The cabinet of our solar cell stringer has a roof of 1.5 mm steel sheets. Each sheet is held at the front and the rear, on beams 2240 mm apart, and would sag in between. We need a member that carries it along the middle.

It runs between two cross beams of 80 x 80 mm steel tube, whose facing sides are 1593.3 mm apart. Their tops are level, 2200 mm above the floor, and the sheet lies on them. In one bay a hoist motor passes underneath, its top 2110 mm above the floor.

The sheet puts about 300 N on the member, evenly spread. Allow another 200 N at mid-length for someone leaning on the roof while connecting a duct. The cross beams are S235. The finished frame goes through a paint oven, and then stands in a dry factory hall. We build 90 bays a year.

The roof needs a level support between two closed tubes, and a motor limits its depth. I take 80 x 80 x 4 mm tube in S235, sawn square to 1593.3 mm and welded in. At 90 a year, stock tube needs no tooling.

The 80 mm height brings the top level with the cross beams and leaves 10 mm over the hoist motor. A 100 mm tube would reach down to 2100 mm and be struck.

Strength doesn't decide the wall: (300 x 1593 / 8 + 200 x 1593 / 4) N mm over 27,000 mm³ is about 5 MPa. The section is simply that of the beams it joins.

Welding shuts both ends, so a 5 mm vent in the underside lets out the air that expands under the torch and in the coating oven. Underneath, the hole is also out of the way of the roof sheet.

The model, in OpenSCAD:

```openscad
// Roof spine. Under the middle of a roof sheet.

$fn = 96;
eps = 0.01;

VENT_D = 5;  // in a tube that is welded shut
CAB_L = 5100;
TUBE = 80;
TUBE_WALL = 4;
BAY = (CAB_L - TUBE) / 3;
ROOF_SPINE = [BAY - TUBE, TUBE, TUBE];

module rounded_rectangle(wide, high, radius) {
    offset(r = radius)
        square([wide - 2 * radius, high - 2 * radius], center = true);
}

// Hollow section along X: cold-formed steel has corners of two walls' radius.
module box_tube(size, wall) {
    translate([0, 0, size.z / 2])
        rotate([90, 0, 90])
            linear_extrude(height = size.x, center = true)
                difference() {
                    rounded_rectangle(size.y, size.z, 2 * wall);
                    rounded_rectangle(size.y - 2 * wall, size.z - 2 * wall, wall);
                }
}

// Steel tube that welding shuts at both ends, with a vent in its underside.
module vented_tube(size, wall) {
    difference() {
        box_tube(size, wall);
        translate([0, 0, -eps])
            cylinder(d = VENT_D, h = size.z / 2 + eps);
    }
}

vented_tube(ROOF_SPINE, TUBE_WALL);
```
